Wires from outside are clamped to a telegraph relay at this piece, which stands on a 17 mm wooden deck. Distances run from the binding screw's axis, along the piece.
- Binding screw: M4 × 8 from above, with a 12 mm washer 1 mm thick, tightened to 1 N m. The deck is relieved beneath it.
- At 9.3 mm an M4 screw comes up through the deck to hold the piece down. It also carries the current to a tag below.
- At 18.3 mm the deck has a 5 mm through hole. Between 14.8 and 18.3 mm its top is grooved, 4.5 mm wide and 2.2 mm deep.
- The piece must not turn while the binding screw is tightened.
- Neighbouring pieces stand 24 mm apart, side by side.
- Indoor air, sometimes damp; bare wire is clamped and released often.
- Needed: 5,000 a year.

One flat piece can clamp the wire, take the fixing screw and stop itself turning, if its end is bent down into the deck's 5 mm hole. I cut it by laser from 2.66 mm C260 brass, which bends well, and nickel it against damp.

The plate is 12.7 mm wide, with a round end that just frames the 12 mm washer. Both M4 holes are tapped through the plate, which gives nearly four turns of thread. They are drilled in one jig so that their 9.3 mm spacing matches the deck.

The tab is 4 mm wide and reaches 8 mm down. Its diagonal is 4.8 mm, so it enters the round hole with little play. It stands 9 mm from the fixing screw, so 1 N m puts 1,000/9 = 111 N on it. The bend has a 2.2 mm inside radius, a little under the thickness, and lies in the deck's groove.

The part in CadQuery (millimetres):

```python
"""Terminal."""

import math

import cadquery as cq

FIX_THREAD = 4
TERMINAL_W, TERMINAL_L, TERMINAL_T, TERMINAL_FIX, TERMINAL_R = 12.7, 14.8, 2.66, 9.3, 1.2
TAB_W = 4
TAB_R = 2.2
TAB_DROP = 8
BINDING_THREAD = 4


def bend_middle(r):
    """The point halfway round the tab's bend, at radius r."""
    return (TERMINAL_L + r * math.sqrt(0.5), -TAB_R + r * math.sqrt(0.5))


plate = (
    cq.Workplane("XY")
    .box(TERMINAL_L, TERMINAL_W, TERMINAL_T, centered=(False, True, False))
    .edges("|Z and >X")
    .fillet(TERMINAL_R)
    .union(cq.Workplane("XY").circle(TERMINAL_W / 2).extrude(TERMINAL_T))
    .faces(">Z")
    .workplane(origin=(0, 0, 0))
    .hole(BINDING_THREAD)
    .moveTo(TERMINAL_FIX, 0)
    .hole(FIX_THREAD)
)

tab = (
    cq.Workplane("XZ")
    .moveTo(TERMINAL_L, 0)
    .lineTo(TERMINAL_L, TERMINAL_T)
    .threePointArc(bend_middle(TAB_R + TERMINAL_T), (TERMINAL_L + TAB_R + TERMINAL_T, -TAB_R))
    .lineTo(TERMINAL_L + TAB_R + TERMINAL_T, -TAB_DROP)
    .lineTo(TERMINAL_L + TAB_R, -TAB_DROP)
    .lineTo(TERMINAL_L + TAB_R, -TAB_R)
    .threePointArc(bend_middle(TAB_R), (TERMINAL_L, 0))
    .close()
    .extrude(TAB_W / 2, both=True)
)

result = plate.union(tab)
```
